- Keeps an encoder's body from turning while its hollow shaft follows the motor's.
- Datum: shaft axis; x level, y up.
- Encoder: two M3 threads at (0, ±20). Its shaft, 14 mm across, passes through the middle.
- Motor: two posts with M3 threads at (±31, 0). Their tops can be machined to suit this part's thickness.
- The body's inertia is about 0.4 kg cm²; its resonance in twist should lie above 1500 Hz.
- Shaft run-out of 0.02 mm, and a 0.5 mm error in axial position, should each load the encoder with less than 10 N.
- The encoder must turn at least 1.5° either way for setting before it is clamped.
- Room: a 74 mm circle. Beyond 19.5 mm above the axis, only the strip within 5 mm of x = 0 is free, up to y = 33.5. Below the axis, an earthing post 9 mm wide stands at (14.8, −27.8), seen from the rear with x to the right, and runs out to the wall.
- 10,000 a year, at up to 100 °C.

Stiff in twist and soft in every other direction suggests a thin flat plate loaded in its own plane. It is 0.5 mm hard 301 spring strip, stamped flat with no bends, so nothing has to be formed after hardening.

The plate is 57 × 37 mm without its four tabs, with a 16 mm hole for the shaft. A 1 mm cut along each side frees a narrow link: 1 mm wide on the two sides with the feet, 1.6 mm on the two with the encoder's screws. Each tab sits at the middle of its link, so the links bend for run-out and axial error, while all four together resist twist.

I estimate 5000 N m/rad, which puts the resonance near 1750 Hz, with 6 N for the run-out and 5 N for the axial error. All three are to be tested.

Slots in the feet allow 1 mm either way at 31 mm, or 1.8°, for setting.

The model, in FreeCAD:

```python
"""Torque support."""

import math
import FreeCAD as App
import Part
from FreeCAD import Vector

CLEARANCE = {3: 3.4, 4: 4.5}
POST_X = 31
PLATE_HOLE = 3.2
ENCODER_SCREW_R = 20
SUPPORT_T, SUPPORT_SIZE, SUPPORT_CORNER, SUPPORT_HOLE = 0.5, (57, 37), 2, 16
SUPPORT_CUT, LINK_W, LINK_L = 1, (1, 1.6), (29, 38)  # cuts free a link along each side: at the feet, and at the encoder's screws
SUPPORT_TAB_W, SUPPORT_TAB_END, SUPPORT_SLOT = (9, 7), 3.5, 2  # the feet have slots, to set the commutation


def both_sides(right):
    """The corners of a right half, followed by their mirror images."""
    return [*right, *[(-x, *rest) for x, *rest in reversed(right)]]


def blend(before, corner, after, radius):
    """Start, middle and end of the arc that rounds a corner."""
    back, on = (before - corner).normalize(), (after - corner).normalize()
    half = back.getAngle(on) / 2
    reach = radius / math.tan(half)
    return corner + back * reach, corner + (back + on).normalize() * (radius / math.sin(half) - radius), corner + on * reach


def outline(corners):
    """The face within corners (x, y, radius)."""
    spots = [Vector(x, y, 0) for x, y, radius in corners]
    bends = [blend(spots[k - 1], spot, spots[(k + 1) % len(spots)], corners[k][2]) for k, spot in enumerate(spots)]
    edges = []
    for bend, following in zip(bends, bends[1:] + bends[:1]):
        edges.append(Part.Arc(*bend).toShape())
        edges.append(Part.LineSegment(bend[-1], following[0]).toShape())
    return Part.Face(Part.Wire(edges))


def slot(width, start, end):
    """The face of a slot between the centres of its ends."""
    start, end = Vector(*start, 0), Vector(*end, 0)
    along = (end - start).normalize() * (width / 2)
    side = Vector(-along.y, along.x, 0)
    return Part.Face(Part.Wire([
        Part.LineSegment(start - side, end - side).toShape(),
        Part.Arc(end - side, end + along, end + side).toShape(),
        Part.LineSegment(end + side, start + side).toShape(),
        Part.Arc(start + side, start - along, start - side).toShape(),
    ]))


ENCODER_SCREWS = [(0, ENCODER_SCREW_R), (0, -ENCODER_SCREW_R)]


def support_corners():
    """The plate with its four tabs."""
    (x, y), foot, pad = (size / 2 for size in SUPPORT_SIZE), POST_X + SUPPORT_TAB_END, ENCODER_SCREW_R + SUPPORT_TAB_END
    foot_w, pad_w = (width / 2 for width in SUPPORT_TAB_W)
    upper = [(foot, foot_w, SUPPORT_CORNER), (x, foot_w, 1), (x, y, SUPPORT_CORNER), (pad_w, y, 1), (pad_w, pad, SUPPORT_CORNER)]
    return both_sides([(x, -y, r) for x, y, r in reversed(upper)] + upper)


def support_slots():
    """Width and the centres of both ends: the cuts beside the links, and the slots in the feet."""
    x, y = (size / 2 - link - SUPPORT_CUT / 2 for size, link in zip(SUPPORT_SIZE, LINK_W))
    along_y, along_x = (length / 2 for length in LINK_L)
    return [slot for side in (1, -1) for slot in ((SUPPORT_CUT, (side * x, -along_y), (side * x, along_y)), (SUPPORT_CUT, (-along_x, side * y), (along_x, side * y)),
                                                  (CLEARANCE[3], (side * POST_X, -SUPPORT_SLOT / 2), (side * POST_X, SUPPORT_SLOT / 2)))]


up = Vector(0, 0, SUPPORT_T)
support = outline(support_corners()).extrude(up)
cuts = [Part.makeCylinder(SUPPORT_HOLE / 2, SUPPORT_T)]
cuts += [Part.makeCylinder(PLATE_HOLE / 2, SUPPORT_T, Vector(x, y, 0)) for x, y in ENCODER_SCREWS]
cuts += [slot(width, start, end).extrude(up) for width, start, end in support_slots()]

result = support.cut(cuts)
Part.show(result)
```
